At the wrist end of a sensor plate, a connector box needs a guard, and a customer's forearm frame needs something to bolt to. One part should do both.

The plate is 3 mm thick and 45 mm wide here. It has two M2 threads through it, 17.8 mm to each side of the middle and 4.5 mm behind the box's rear face. From that face to the plate's end there are 9 mm. The box is 42 mm wide and 20 mm high, and the socket on it reaches 21.9 mm above the plate. The frame comes from above on two M2.5 x 5 screws, 23.6 mm apart, and can push with 20 N toward the fingers or the wrist at the top of the part. The gloves get dropped from a desk. Ten a year.

A guard that is also a bolting face is best a solid block: 6061 aluminium, 45 x 8 x 22 mm, milled square and then stood up for its holes. It weighs about 20 g.

At 22 mm it stands just above the 21.9 mm socket, so a flat blow from above lands on the bar first. At 8 mm thick it leaves 0.5 mm to the box and to the plate's end.

Two M2 x 20 screws come down through the bar. Their counterbores are 4.8 mm deep, so 20 - 17.2 = 2.8 mm of thread engages in the 3 mm plate and nothing sticks out below. The frame's push of 20 N at 22 mm tips the bar about its lower edge, 4 mm from the screws: 110 N, or 55 N each, about 27 MPa in an M2.

The frame's two M2.5 threads are 6 mm deep, enough for the 5 mm screws. They lie inside the M2 pair, 6 mm from it.

CAD program (build123d, mm):

```python
"""End bar. Guards the box at the wrist; its two spare screws take a tracker or a forearm frame.
The origin is on top of the plate, midway between its two M2 threads and 4.5 mm behind the box's rear face."""

from build123d import *

ON_FLOOR = (Align.CENTER, Align.CENTER, Align.MIN)
END_BAR = (45, 8, 22)
END_BAR_FIXINGS, END_BAR_BORE, END_BAR_STUDS, END_BAR_TAP = 17.8, (4.3, 4.8), 11.8, 6

wide, long, high = END_BAR
with BuildPart() as bar:
    Box(wide, long, high, align=ON_FLOOR)
    with Locations((0, 0, high)):
        with GridLocations(2 * END_BAR_FIXINGS, 1, 2, 1):
            CounterBoreHole(2.4 / 2, END_BAR_BORE[0] / 2, END_BAR_BORE[1])
        with GridLocations(2 * END_BAR_STUDS, 1, 2, 1):
            Hole(2.5 / 2, END_BAR_TAP + 1)  # M2.5

result = bar.part
```
